Inside a robot's tilting head, this part carries one end of the tilt axis and the motor that drives it. Datum: the tilt axis at the head's middle; x to the side, y backward, z up.

- Flanged bearing, 16 mm outside, 18 mm flange, flange seated at x 51 from inside.
- A 94 mm ball turns about the datum.
- Servo output at y −15.7, z 54.9, pointing outward; ears bear at x 51. Body 40.4 × 20 mm, reaching 30.3 mm above the output and 10.1 below. M3 screws 34.85 above and 14.65 below, ±5 in y.
- Two stop bars end at x 51, with M4 threads at (y −13.8, z −31.1) and (−21.4, 26.4).
- Head's back: screw bosses at x 68, y 14, z −33 and 111.
- Chin: an M3 screw from below at x 42, y −7, z −84.
- Load: 280 N at a stop bar, 335 N at the bearing.

1,200 yearly.

Bearing, servo and stops all want one flat plane at x 51, and the fixings lie off it. A bent sheet gives both. I use 3 mm 5052-H32: it bends without cracking, is light in a head that the servo must lift, and takes the servo's M3 threads directly.

The plate runs from 40 mm below the axis to 118 mm above, and clears the ball by 4 mm. Two feet bend outward to the bosses on the head's back. A 14 mm leg bends inward at the chin, with a pressed-in M3 nut for the screw from below.

The bearing's hole is reamed to 16.02 mm for glue. Its pressure is only 335 / (16 × 3) = 7 MPa. The laser cuts the servo's window with 0.25 mm all round. The stop bars are screwed through 4.5 mm holes, so their load enters the sheet in its own plane.

The part in build123d (millimetres):

```python
"""Servo cheek. The axes run as in the brief, but the tilt axis lies at y 56, z 87."""

import math
from build123d import *

X, Y, Z = Vector(1, 0, 0), Vector(0, 1, 0), Vector(0, 0, 1)
SIDES = (1, -1)
DRAFT = 1
CLEAR = {3: 3.4, 4: 4.5, 5: 5.5, 6: 6.6}  # clearance holes
CLINCH = {3: (4.2, 6.3, 1.5), 4: (5.4, 7.9, 2), 5: (6.4, 8.7, 2)}  # self-clinching nuts: hole, body, height
HEAD_JOINT = 60
HEAD_WALL = 2.5
HEAD_DRAFT = 1
CHIN_SCREW_X, CHIN_SCREW_Y, CHIN_FOOT = 42, 49, 14
PIVOT_Y = 56
PIVOT_Z = 87
PITCH_RANGE = (-25, 10)
PITCH_OVERRUN = 0.7
STOP_BAR_R = 34
STOP_BAR_D = 8
YOKE_L = 36
CHEEK_X, CHEEK_T, CHEEK_FOOT_Y, CHEEK_SCREW_X = 51, 3, 70, 68
CHEEK_FRONT, CHEEK_FEET = 24, {1: (54, 198), -1: (54, 116)}
MODULE = 1
PINION_TEETH = 24
SECTOR_TEETH = 90
SECTOR_MESH = 16
PITCH_BEARING = (8, 16, 5)
BEARING_FIT = 0.02
SERVO_L = 40.4
SERVO_W = 20
SERVO_AXIS = 10.1
SERVO_HOLES = [(x, y) for x in (-34.85, 14.65) for y in (-5, 5)]


def slope(angle):
    return math.tan(math.radians(angle))


def peg(at, way, length, diameter, draft=DRAFT):
    """A boss or core pin: its diameter at the tip, from where it grows along way."""
    plane = Plane(at, z_dir=way)
    if not draft:
        return Solid.make_cylinder(diameter / 2, length, plane)
    return Solid.make_cone(diameter / 2, diameter / 2 + length * slope(draft), length, plane)


def block(xs, ys, zs):
    return Solid.make_box(*(abs(b - a) for a, b in (xs, ys, zs)), Plane((min(xs), min(ys), min(zs))))


def folded(line, thickness, plane=Plane.XZ):
    """The section of bent sheet, from its middle line; inside radii are one thickness."""
    with BuildSketch(plane) as section:
        with BuildLine() as middle:
            FilletPolyline(*line, radius=1.5 * thickness)
        trace(middle.line, line_width=thickness)
    return section.sketch.clean()


CHIN = Plane((0, CHIN_SCREW_Y, HEAD_WALL + (HEAD_JOINT - CHIN_SCREW_Y) * slope(HEAD_DRAFT)), x_dir=X, z_dir=(0, slope(HEAD_DRAFT), 1))


def about_pivot(radius, angle):
    """y and z in the head, at an angle forward from straight up."""
    return PIVOT_Y - radius * math.sin(math.radians(angle)), PIVOT_Z + radius * math.cos(math.radians(angle))


PITCH_SERVO = Plane((CHEEK_X, *about_pivot(MODULE * (PINION_TEETH + SECTOR_TEETH) / 2 + 0.1, SECTOR_MESH)), x_dir=-Z, z_dir=X)
PITCH_SEAT = PITCH_BEARING[1] + BEARING_FIT
LEG_ANGLE = math.degrees(math.asin((YOKE_L + STOP_BAR_D) / 2 / STOP_BAR_R))  # about the tilt axis, from the middle of a leg of the neck's yoke, which the stop bars meet, to a bar that touches it
STOP_BARS = [about_pivot(STOP_BAR_R, 90 - end + way * (LEG_ANGLE + PITCH_OVERRUN)) for end, way in zip(PITCH_RANGE, SIDES)]


def servo_window():
    with BuildSketch() as window:
        with Locations((SERVO_AXIS - SERVO_L / 2, 0)):
            Rectangle(SERVO_L + 0.5, SERVO_W + 0.5)
        with Locations(*SERVO_HOLES):
            Circle(1.5)
    return window.sketch


side = 1

low, high = CHEEK_FEET[side]
middle, foot = CHEEK_X + CHEEK_T / 2, CHEEK_FOOT_Y - CHEEK_T / 2
with BuildPart() as cheek:
    add(extrude(folded([(side * middle, CHEEK_FRONT), (side * middle, foot), (side * (CHEEK_SCREW_X + 6), foot)], CHEEK_T, Plane.XY.offset(low - 7)), high - low + 14, dir=Z, mode=Mode.PRIVATE))
    add(block((side * (CHEEK_X - 1), side * 90), (CHEEK_FOOT_Y - 2 * CHEEK_T, 90), (low + 7, high - 7)), mode=Mode.SUBTRACT)
    add(block((side * CHEEK_X, side * (CHEEK_X + CHEEK_T)), (CHEEK_FOOT_Y - 2 * CHEEK_T, CHEEK_FOOT_Y - 1), (low + 11, high - 11)))
    leg = folded([(side * middle, low - 5), (side * middle, CHEEK_T / 2), (side * (CHIN_SCREW_X - 7), CHEEK_T / 2)], CHEEK_T, Plane(CHIN.origin, x_dir=X, z_dir=-CHIN.y_dir))  # down to the chin's screw
    extrude(leg, CHIN_FOOT / 2, both=True)
    add(peg(CHIN.from_local_coords((side * CHIN_SCREW_X, 0)), CHIN.z_dir, CHEEK_T, CLINCH[3][0], 0), mode=Mode.SUBTRACT)
    add([peg((side * CHEEK_X, PIVOT_Y, PIVOT_Z), X * side, CHEEK_T, PITCH_SEAT, 0), *(peg((side * CHEEK_SCREW_X, CHEEK_FOOT_Y, z), -Y, CHEEK_T, CLEAR[3], 0) for z in (low, high))], mode=Mode.SUBTRACT)
    add([peg((side * CHEEK_X, *p), X * side, CHEEK_T, CLEAR[4], 0) for p in STOP_BARS], mode=Mode.SUBTRACT)
    if side > 0:
        extrude(PITCH_SERVO * servo_window(), CHEEK_T, mode=Mode.SUBTRACT)

result = cheek.part
```
